At the motor end of a slide's body, this part closes the end, carries a servo's mount and supports one end of the cover. With heights from the body's underside and widths from its centre plane, the body is 87 mm wide and offers M5 threads at (±34.5, 11.5) and (±23.5, 6.5) and 3 mm dowels at (±38.5, 28), each standing out 4 mm; the mount is 60 mm square, centred at height 26, with a 37.97 mm spigot 2.5 mm long and M3 screws on a 32 mm square; the cover's inside is 56 mm high, flat over 60 mm, then curved down at 18 mm radius, with M3 screws at ±17 mm, 4.25 mm from the body. The motor's peak torque is 1.9 N m, a 29 mm coupling must pass through, and 1,500 are needed a year.

The mount must sit true to the body, so one set-up cuts both the 38 mm bore and the dowel seats. Milled 6061-T6 plate suits that, and it holds the M3 threads well.

The mount covers the inner pair of M5 screws, so all four heads are sunk 5.5 mm. At 8.5 mm thick, the plate keeps a 3 mm floor under them. One dowel seat is a round hole and the other a slot lying across the plate, so the pair locates and squares the plate without fighting over the distance between dowels.

The bore goes right through, which lets the 29 mm coupling pass, and a 0.5 mm chamfer leads the spigot in. The top follows the inside of the cover, with a flat 1 mm narrower than the cover's, and has two M3 threads 7 mm deep.

CAD program (build123d, mm):

```python
"""Motor plate. Origin on the face that meets the base, at its lower edge."""

import math
from build123d import *

PITCH = {2.5: 0.45, 3: 0.5, 4: 0.7, 5: 0.8, 6: 1.0}  # ISO metric coarse
CLEARANCE = {2.5: 2.9, 3: 3.4, 4: 4.5, 5: 5.5}
COUNTERBORE = {2.5: 5, 3: 6, 4: 8, 5: 10}
DRILL_POINT = 140
RUN_OUT = 3  # pitches drilled past a blind thread
REAM_RUN_OUT = 0.6  # drilled past a blind reamed hole
EDGE = 0.4  # broken edges of the milled pieces
LEAD_IN = 0.5  # chamfer at the mouth of a seat
DOWEL_D, DOWEL_L = 3, 8  # ISO 2338 m6, shut in between two blind holes and tight in the first, of H7
DOWEL_HOLE = DOWEL_L / 2 + 0.2
DOWEL_PLAY, SLOT_PLAY, SLOT_SLACK = 0.02, 0.04, 1  # the mating piece slips on by hand, with a hole and a slot
DOWEL_LEAD_IN = 0.4
AXIS_Z = 26
BASE_W = 87
BEVEL_W, BEVEL_H = 4, 5
COVER_T, COVER_TOP, COVER_FLAT, COVER_R, COVER_ANGLE = 2, 58, 60, 20, 39
COVER_SCREW_SPAN = 34
COVER_THREAD = 7  # M3, in the plate's top
MOTOR_PLATE_T = 8.5
PLATE_H, PLATE_FLAT, PLATE_R, PLATE_CORNER_R = COVER_TOP - COVER_T, COVER_FLAT - 1, COVER_R - COVER_T, 1
PLATE_SCREW_OUTER = (34.5, 11.5)
PLATE_SCREW_INNER, PLATE_DOWEL, MOTOR_PLATE_SINK = (23.5, 6.5), (38.5, 28), 5.5  # in the motor plate
FLANGE_SCREW_SPAN = 32
SPIGOT_D = 38


def both_sides(*points):
    """Points (y, z) of a section with their mirror images."""
    return [(side * y, z) for y, z in points for side in (-1, 1)]


def grid(xs, span):
    """Two rows of points (x, y), span apart."""
    return [(x, side * span / 2) for side in (-1, 1) for x in xs]


def row(middle, pitch, count):
    return [middle + (k - (count - 1) / 2) * pitch for k in range(count)]


def square(span):
    return grid(row(0, span, 2), span)


PLATE_SCREWS = both_sides(PLATE_SCREW_OUTER, PLATE_SCREW_INNER)
PLATE_DOWELS = both_sides(PLATE_DOWEL)
FLANGE_SCREWS = square(FLANGE_SCREW_SPAN)
UP = Rot(0, 0, 0)
TO_MOTOR = Rot(0, -90, 0)
TO_END = Rot(0, 90, 0)
BELOW = (Align.CENTER, Align.CENTER, Align.MAX)


def level(points, z, way=UP, x0=0):
    """Places at points (x, y) on a level face."""
    return [Pos(x0 + x, y, z) * way for x, y in points]


def across(points, x, way, z0=0):
    """Places at points (y, z) on a face across the travel."""
    return [Pos(x, y, z0 + z) * way for y, z in points]


def bore(places, d, depth, lead_in=0):
    with Locations(*places):
        Cylinder(d / 2, depth, align=BELOW, mode=Mode.SUBTRACT)
        if lead_in:
            Cone(d / 2, d / 2 + lead_in, lead_in, align=BELOW, mode=Mode.SUBTRACT)


def point_length(d):
    return d / 2 / math.tan(math.radians(DRILL_POINT / 2))


def drilled(places, d, depth, lead_in=0):
    bore(places, d, depth, lead_in)
    with Locations(*[place * Pos(0, 0, -depth) for place in places]):
        Cone(0, d / 2, point_length(d), align=BELOW, mode=Mode.SUBTRACT)


def tapped(places, size, thread, run_out=None):
    drilled(places, size - PITCH[size], thread + (run_out or RUN_OUT * PITCH[size]))
    bore(places, size, thread)


def reamed(places, d, depth):
    drilled(places, d, depth + REAM_RUN_OUT, DOWEL_LEAD_IN)


def dowel_slot(place, d, depth, play=SLOT_PLAY):
    """Along the place's Y, with its lead-in."""
    with BuildSketch() as outline:
        SlotOverall(d + SLOT_SLACK, d + play, rotation=90)
    with BuildSketch() as mouth:
        SlotOverall(d + SLOT_SLACK + 2 * DOWEL_LEAD_IN, d + play + 2 * DOWEL_LEAD_IN, rotation=90)
    extrude(place * outline.sketch, -depth, mode=Mode.SUBTRACT)
    extrude(place * Rot(180, 0, 0) * mouth.sketch, DOWEL_LEAD_IN, taper=45, mode=Mode.SUBTRACT)


def dowel_seats(hole, slot):
    """A reamed hole that locates a piece, and a slot in line with it that clocks it."""
    reamed([hole], DOWEL_D + DOWEL_PLAY, DOWEL_HOLE)
    dowel_slot(slot, DOWEL_D, DOWEL_HOLE)


def counterbored(places, size, sink, through):
    bore(places, CLEARANCE[size], through)
    bore(places, COUNTERBORE[size], sink)


def mirrored(half):
    """The closed outline of a section from its right half, which runs upward."""
    return half + [(-y, z) for y, z in reversed(half)]


def end_edges(part, x):
    """The outer edges of the face across the travel at x."""
    faces = [f for f in part.faces().filter_by(Plane.YZ) if abs(f.center().X - x) < 1e-6]
    return max(faces, key=lambda f: f.area).outer_wire().edges()


def plate_outline(bottom=0):
    """The plate follows the base below and the cover above."""
    side, slope = BASE_W / 2, math.tan(math.radians(COVER_ANGLE))
    crown = PLATE_FLAT / 2 + PLATE_R * math.tan(math.radians(COVER_ANGLE / 2))
    with BuildSketch(Plane.YZ) as outline:
        Polygon(*mirrored([(side - BEVEL_W * (1 - bottom / BEVEL_H), bottom), (side, BEVEL_H), (side, PLATE_H - (side - crown) * slope), (crown, PLATE_H)]), align=None)
        fillet(outline.vertices().sort_by(Axis.Y)[:-2], PLATE_CORNER_R)
        fillet(outline.vertices().group_by(Axis.Y)[-1], PLATE_R)
    return outline.sketch


outline = plate_outline()
with BuildPart() as plate:
    extrude(outline, MOTOR_PLATE_T, dir=(-1, 0, 0))
    chamfer(end_edges(plate, 0) + end_edges(plate, -MOTOR_PLATE_T), EDGE)
    bore(across([(0, AXIS_Z)], -MOTOR_PLATE_T, TO_MOTOR), SPIGOT_D, MOTOR_PLATE_T, LEAD_IN)
    counterbored(across(PLATE_SCREWS, -MOTOR_PLATE_T, TO_MOTOR), 5, MOTOR_PLATE_SINK, MOTOR_PLATE_T)
    bore(across(FLANGE_SCREWS, 0, TO_END, AXIS_Z), 3, MOTOR_PLATE_T)
    dowel_seats(*across(PLATE_DOWELS, 0, TO_END))
    tapped(level(grid([-MOTOR_PLATE_T / 2], COVER_SCREW_SPAN), PLATE_H), 3, COVER_THREAD)

result = plate.part
```
